- Top disc of a piston damper: it passes the piston's upward pull to the rod below.
- It is clamped on the flat end of a 12 mm rod stem by an M8 cap screw, head 13 mm across and 8 high.
- Under it, round the stem, lies an elastic ring with 26 mm outside and 12.4 mm inside diameter.
- Round it is a piston pocket of 29 mm diameter.
- Headroom from the stem's end is 12.5 mm at the end of the stroke. The screw head must fit in this too, and the rod can rise 0.6 mm further.
- Pull: 2.1 kN at 8 bar, repeated every closing stroke.
- Greased, 5 to 90 °C; 600 needed a year.

The ring pushes up outside the screw head, so the disc bends like a short shelf. Its thickness is the real choice. Headroom allows 12.5 - 8 - 0.6 = 3.9 mm at most; I take 3 mm and keep 0.9 mm free.

The load acts about 3.1 mm outside the head's edge: 2,130 N x 3.1 mm / 41 mm of circumference gives 160 N mm per mm, and about 110 MPa in 3 mm of steel. Pre-tempered 42CrMo4 carries that in repeated loading, and needs no hardening afterwards.

The diameter is 26 mm, so it covers the whole ring and clears the pocket by 1.5 mm. The bore of 8.4 mm passes the screw but still leaves a seat on the 12 mm stem. The clamping force then goes straight into the stem and not through the elastic ring.

It is turned from bar and blackened. Edges are broken 0.3 mm so they don't cut the ring.

CAD program (CadQuery, mm):

```python
"""Damper cap."""

import cadquery as cq

BREAK = 0.3  # edge break
M8_CLEAR = 8.4
DAMPER_D = 26
DISC_T = 3
d = DAMPER_D
bore = M8_CLEAR
length = DISC_T
edge = BREAK
bore_edge = BREAK

result = (
    cq.Workplane("XY")
    .circle(d / 2)
    .extrude(length)
    .edges("%CIRCLE")
    .chamfer(edge)
    .faces(">Z")
    .workplane()
    .hole(bore)
    .edges("%CIRCLE")
    .edges(cq.selectors.RadiusNthSelector(0))
    .chamfer(bore_edge)
)
```
